Between a toy car's steering motor and the sector that turns its front wheels, one intermediate gear must run. It turns on a fixed 2 mm steel pin between two faces 8.1 mm apart; the lower face is the datum for heights. The acetal motor pinion has 10 teeth, stands 11.44 mm away and covers 3.1 to 6.5 mm. The acetal sector is cut from a wheel of 48 teeth, stands 14.44 mm away and covers 0.1 to 2.7 mm. Teeth are module 0.5 at 20°; pinions are shifted out by 0.3 module and wheels in by as much. The full reduction is to be about 17:1, and the sector is held at up to 23 mN m. It runs dry or lightly greased, indoors, in both directions. Quantity: 50,000 a year.

The distances fix a compound gear: 36 teeth for the motor and 10 for the sector, so 36/10 x 48/10 = 17.3:1. At the sector's 12 mm pitch radius, 23 mN m is only 1.9 N on a tooth, which a moulded gear carries.

Both partners are acetal, so I use PA6; unlike plastics wear each other less.

The small gear is 3.2 mm high. That is 0.6 mm more than the sector, so the big wheel passes over it without touching. The big wheel is 2.4 mm wide and lies wholly within the motor pinion's height. A 5.2 mm hub carries the length on to 7.8 mm, which leaves 0.3 mm of end play and steadies the gear on its pin.

The bore is cored from both ends and is tightest in the middle, at 2.14 mm. The gate is in the end of the hub, clear of all teeth, in a dimple 0.25 mm deep that keeps its scar off the running face.

The part in FreeCAD (millimetres):

```python
"""Steering gear."""

import FreeCAD as App
import Part
from FreeCAD import Vector
from math import acos, cos, degrees, pi, radians, sin, tan

DRAFT = 0.6
MODULE, SHIFT, BACKLASH = 0.5, 0.3, 0.08
PINION_ADDENDUM, WHEEL_ADDENDUM = 0.9, 0.95
GEAR_BORE = 2.14
GATE_DIMPLE = (1.1, 0.25)
GATE_R = {"pinion": 1.5, "first": 4, "second": 1.85, "axle": 4.9, "steering": 1.85}
STEER_T = (36, 10)
SECTOR_Z = 24
SECTOR_H = 2.6
PLATE_Z = 32
STEER_GEAR_LONG = PLATE_Z - SECTOR_Z - 0.2
DOWN, UP = Vector(0, 0, -1), Vector(0, 0, 1)
SIDES = (-1, 1)


def toward(start, angle, length):
    return start[0] + length * cos(radians(angle)), start[1] + length * sin(radians(angle))


def post(at, d, z, draft=DRAFT):
    """A round boss, or a cored hole, from the first z to the second."""
    high = abs(z[1] - z[0])
    return Part.makeCone(d / 2, d / 2 - high * tan(radians(draft)), high, Vector(*at, z[0]), UP if z[1] > z[0] else DOWN)


def tip_radius(count):
    return MODULE * (count / 2 + (PINION_ADDENDUM + SHIFT if count < 17 else WHEEL_ADDENDUM - SHIFT))


def teeth(count):
    """Involute teeth, the first on +X. Pinions are shifted out, and wheels in by as much."""
    pitch_r, shift = MODULE * count / 2, SHIFT if count < 17 else -SHIFT
    base, tip, root = pitch_r * cos(radians(20)), tip_radius(count), pitch_r - MODULE * (1.25 - shift)

    def flank(r):
        roll = acos(min(base / r, 1))
        return degrees((MODULE * (pi / 2 + 2 * shift * tan(radians(20))) - BACKLASH) / (2 * pitch_r) + tan(radians(20)) - radians(20) - tan(roll) + roll)

    radii = (root, (max(root, base) + tip) / 2, tip)
    edges, last, first = [], None, None
    for k in range(count):
        rise, fall = ([Vector(*toward((0, 0), 360 * k / count + way * flank(r), r), 0) for r in radii] for way in SIDES)
        if last is not None:
            edges.append(Part.LineSegment(last, rise[0]).toShape())
        edges += [Part.Arc(*rise).toShape(), Part.LineSegment(rise[2], fall[2]).toShape(), Part.Arc(*fall[::-1]).toShape()]
        first, last = rise[0] if first is None else first, fall[0]
    edges.append(Part.LineSegment(last, first).toShape())
    return Part.Face(Part.Wire(edges))


def wheel(count, z):
    """A toothed wheel between two heights."""
    return teeth(count).translated(Vector(0, 0, z[0])).extrude(UP * (z[1] - z[0]))


def gear_bore(long):
    """A running bore for a gear pin, cored from both ends."""
    return [post((0, 0), GEAR_BORE + long * tan(radians(DRAFT)), (end, long / 2)) for end in (0, long)]


def gate_dimple(name, z, way):
    """The dimple of a gear's gate, in a face at z that has the gear above it (1) or below it (-1)."""
    return post((GATE_R[name], 0), GATE_DIMPLE[0], (z, z + way * GATE_DIMPLE[1]), 30)


step = SECTOR_H + 0.6
part = wheel(STEER_T[1], (0, step))
part = part.fuse(wheel(STEER_T[0], (step, step + 2.4)))
part = part.fuse(post((0, 0), 5.2, (step + 2.4, STEER_GEAR_LONG))).removeSplitter()
for core in gear_bore(STEER_GEAR_LONG):
    part = part.cut(core)
part = part.cut(gate_dimple("steering", STEER_GEAR_LONG, -1))

result = part
Part.show(result)
```
